- Job: the visible outside of the right upright of a serving robot, from the base to the top.
- Datum: the robot's middle plane; heights run up the upright, which leans back 8°. They start at the floor, where the upright's middle line meets it 22 ahead of the base's middle.
- Tube inside: 15 × 50 mm. Its outer face is 206 out between heights 379 and 785, and 189 out below 319 and above 845. It has 9 mm holes through it at 290, 420, 590, 765 and 860.
- Inner cover: 93 deep, closes the inner side, and is screwed on from there with 3.5 mm tapping screws through those holes.
- Cables up to 3 mm run ahead of and behind the tube.
- Top: meets another cover 111 out, at height 981.
- Base: the tube enters through a gap in the base's rounded shoulder, 78 long and 22 deep, which must be hidden. It runs from 32 ahead of the base's middle to 46 behind it, and from 186 to 208 plumb above the floor.
- Stay within 230 of the middle plane.
- Knocks from chairs, daily detergent. 2,000 a year.

The screws come from the inner side, so the cover brings its own bosses to them. Five of them, 7 mm at the tip, pass through the tube's 9 mm holes and take the inner cover's screws. One screw at each place then clamps both covers on the tube. A thin rib across each boss rests on the tube's outer face and sets the distance.

The section is a shallow channel, 95 mm deep with 7 mm lips and 3 mm walls. Inside, nearly 20 mm is left ahead of and behind the tube for cables. The channel follows the tube's two steps and turns over the shoulder to end square at the top cover.

At the bottom it spreads into a heel that lies 0.3 mm off the base's shoulder and hides the gap.

ABS, injection moulded, gives the long white face a good finish. At the root each boss is 7.6 mm across round a 2.7 mm hole, so its wall is 2.5 mm, 82% of the face's 3 mm; above some 60%, sink marks are likely to show. So each root has a groove round it in the inside of the face, 1 mm deep and 2 mm wide, and the screw's hole runs 1 mm into the face. Both leave 2 mm of face. Clear of the rib, the largest ball that fits inside the root is then (1.25² + 2²) ÷ 2 = 2.8 mm across, and where the rib joins the boss (1.34² + 2²) ÷ 2 = 2.9 mm, both less than the face's 3 mm. With a plain root and a hole that ends 0.5 mm short of the face it would be 3.8 mm, and with the groove alone still 3.6 mm. The shallow lips lean by 4°, to leave the mould.

CAD program (CadQuery, mm):

```python
"""Outer cover right."""

import math
import cadquery as cq

DRAFT_ANGLE = 1
DRAFT = math.tan(math.radians(DRAFT_ANGLE))
SEAM = 0.5
WALL = 3
END_R, SIDE_R = 520, 1600  # bow of the ends and of the sides
CREASE_Z = 88
TOP_Z = 208
SHELL_ROWS = [(CREASE_Z + SEAM, 223, 237, 81, 0), (145, 219, 232, 77, 20), (TOP_Z, 190, 223, 66, 9), (TOP_Z, 160, 193, 36, 0)]
LEAN, ARCH_Y = 8, -22
LEG_X, JOG, JOG_L, JOG_LOW, JOG_HIGH = 212, 17, 34, 349, 815
LEG_D = 95
LIP = 7
NECK_X = LEG_X - JOG
SHOULDER_Z = 927
CROWN_X = 111
CROWN_Z = 981
HEEL = [(-39, 204, 0), (-37, 140, 8), (108, 131, 10), (152, 198, 6), (30, 200, 0)]  # y, z, radius on the base's shoulder
TUBE_T = 15
TUBE_X = 198.5
LEG_SCREWS = (290, 420, 590, 765, 860)
BOSS_D = 7.6
GROOVE_W, GROOVE_H = 2, 1  # round each boss's root, against sink marks


def outline(corners, inset=0, z=0, close=True):
    """A wire through anticlockwise corners (x, y, radius), set in by inset."""
    points, n = [cq.Vector(x, y, z) for x, y, _ in corners], len(corners)
    ends = []
    for k, p in enumerate(points):
        a, b = (p - points[k - 1]).normalized(), (points[(k + 1) % n] - p).normalized()
        p = p + cq.Vector(-a.y - b.y, a.x + b.x, 0) * (inset / (1 + a.dot(b)))
        turn = abs(math.atan2(a.cross(b).z, a.dot(b)))
        r = corners[k][2] and corners[k][2] - inset
        reach = r * math.tan(turn / 2)
        middle = p + (b - a).normalized() * (r * (1 / math.cos(turn / 2) - 1)) if r else p
        ends.append((p - a * reach, middle, p + b * reach))
    edges = []
    for k, (start, middle, end) in enumerate(ends):
        if k or close:
            edges.append(cq.Edge.makeLine(ends[k - 1][2], start))
        if corners[k][2]:
            edges.append(cq.Edge.makeThreePointArc(start, middle, end))
    return cq.Wire.assembleEdges(edges)


def plan(z, half_w, half_l, corner):
    """The base from above: four bowed sides and four round corners."""
    a, b = cq.Vector(0, half_l - END_R, 0), cq.Vector(half_w - SIDE_R, 0, 0)
    ra, rb, d = END_R - corner, SIDE_R - corner, (b - a).Length
    along, u = (ra**2 - rb**2 + d**2) / (2 * d), (b - a).normalized()
    c = a + u * along + cq.Vector(u.y, -u.x, 0) * math.sqrt(ra**2 - along**2)
    p, q = c + (c - a).normalized() * corner, c + (c - b).normalized() * corner
    ring = [cq.Vector(0, half_l, 0), p, c + (p + q - c * 2).normalized() * corner, q, cq.Vector(half_w, 0, 0)]
    ring += [cq.Vector(v.x, -v.y, 0) for v in ring[-2::-1]]
    ring += [cq.Vector(-v.x, v.y, 0) for v in ring[-2:0:-1]]
    ring = [cq.Vector(v.x, v.y, z) for v in ring[::-1]]
    return cq.Wire.assembleEdges(
        [cq.Edge.makeThreePointArc(ring[k - 1], ring[k], ring[(k + 1) % 16]) for k in range(1, 16, 2)]
    )


def mix(a, b, t):
    return tuple(u + (v - u) * t for u, v in zip(a, b))


def shell_skin(height):
    """The base's shell grown by height, lofted through rows (z, sizes..., reach of the rounding)."""
    line = [cq.Vector(row[1], row[0], 0) for row in SHELL_ROWS]
    ways = [(b - a).normalized() for a, b in zip(line, line[1:])]
    moved = []
    for k, row in enumerate(SHELL_ROWS):
        a, b = ways[max(k - 1, 0)], ways[min(k, len(ways) - 1)]
        shift = cq.Vector(a.y + b.y, -a.x - b.x, 0) * (height / (1 + a.dot(b)))
        moved.append((row[0] + shift.y, *(v + shift.x for v in row[1:-1])))
    bands, last = [], mix(moved[0], moved[1], -1.5 / math.dist(moved[0][:2], moved[1][:2]))
    for k in range(1, len(SHELL_ROWS) - 1):
        half = math.atan2(ways[k - 1].cross(ways[k]).z, ways[k - 1].dot(ways[k])) / 2
        reach = SHELL_ROWS[k][-1] + height * math.tan(half)
        a, b = (mix(moved[k], moved[j], reach / math.dist(moved[k][:2], moved[j][:2])) for j in (k - 1, k + 1))
        weights = [((1 - t) ** 2, 2 * math.cos(half) * t * (1 - t), t * t) for t in (0, 0.2, 0.4, 0.6, 0.8, 1)]
        rounding = [
            tuple(sum(w * v for w, v in zip(three, column)) / sum(three) for column in zip(a, moved[k], b))
            for three in weights
        ]
        bands += [[last, a], rounding]
        last = b
    faces = [cq.Face.makeFromWires(plan(*row)) for row in (bands[0][0], bands[-1][-1])]
    for rows in bands:
        loft = cq.Solid.makeLoft([plan(*row) for row in rows], len(rows) == 2)
        faces += [face for face in loft.Faces() if face.geomType() != "PLANE"]
    return cq.Solid.makeSolid(cq.Shell.makeShell(faces)).fix()


def from_arch(body):
    """A body of the arch's frame, put in its place."""
    return cq.Workplane(obj=body).translate((0, -ARCH_Y, 0)).rotate((0, 0, 0), (1, 0, 0), LEAN)


def on_shell(height):
    return from_arch(shell_skin(height))


def heel():
    """The heel's outline as a prism along x, in the arch's frame."""
    x0, x1 = 170, 240
    prism = cq.Solid.makeLoft([outline(HEEL, 0, x0), outline(HEEL, 0.7 * DRAFT * (x1 - x0), x1)], True)
    return from_arch(prism.moved(cq.Location(cq.Plane.named("YZ"))))


def band(inset, back):
    """The white band swept up a leg and over the shoulder, from its face (set in by inset) to the depth back."""
    half, lean = LEG_D / 2 - inset, 4 * DRAFT
    top, low = half - lean * (LIP - inset), half + lean * (back - LIP)
    section = outline(
        [
            (NECK_X - back, -low, 0),
            (NECK_X - inset, -top, 4.5 - inset),
            (NECK_X - inset, top, 4.5 - inset),
            (NECK_X - back, low, 0),
        ],
        z=175,
    )
    line = [
        (NECK_X, 175, 0),
        (NECK_X, JOG_LOW - JOG_L / 2, 30),
        (LEG_X, JOG_LOW + JOG_L / 2, 30),
        (LEG_X, JOG_HIGH - JOG_L / 2, 30),
        (NECK_X, JOG_HIGH + JOG_L / 2, 30),
        (NECK_X, SHOULDER_Z, 26),
        (CROWN_X - 0.2 * (NECK_X - CROWN_X), CROWN_Z + 0.2 * (CROWN_Z - SHOULDER_Z), 0),
    ]
    path = outline(line, close=False).moved(cq.Location(cq.Plane.named("XZ")))
    return cq.Solid.sweep(section, [], path)


def pin(z, x0, x1, d, slope=DRAFT):
    """A round boss or core pin along x that is d across at its tip x1 and widens toward x0."""
    height = abs(x1 - x0)
    return cq.Solid.makeCone(
        d / 2 + slope * height, d / 2, height, cq.Vector(x0, 0, z), cq.Vector(x1 - x0, 0, 0)
    )


inside = LEG_X - WALL - TUBE_X + TUBE_T / 2
root = inside + GROOVE_H  # floor of the groove and of the screw's hole

foot = on_shell(WALL + 0.3).intersect(heel())
cover = (
    cq.Workplane(obj=band(0, LIP))
    .union(foot)
    .cut(cq.Workplane(obj=band(WALL, LIP + 25)))
    .cut(on_shell(0.3))
    .cut(cq.Workplane("YZ", origin=(CROWN_X, 0, 0)).rect(400, 2200).extrude(-100))
)

for z in LEG_SCREWS:
    x = TUBE_X - TUBE_T / 2 - JOG * (not JOG_LOW < z < JOG_HIGH)  # the tube's inner face
    rib = (
        cq.Workplane("YZ", origin=(x + root + 0.5, 0, z))
        .rect(40, 1.7)
        .extrude(TUBE_T - root - 0.5, taper=DRAFT_ANGLE)
    )
    cover = (
        cover.cut(pin(z, x + inside - 1, x + root, BOSS_D + 2 * GROOVE_W))  # boss and rib then fill all but the groove
        .union(pin(z, x + root + 0.5, x + 0.5, BOSS_D - 0.6))
        .union(rib)  # rib that seats on the tube
        .cut(pin(z, x, x + root, 2.7, 0.3 * DRAFT))
    )

result = cover.mirror("YZ")
```
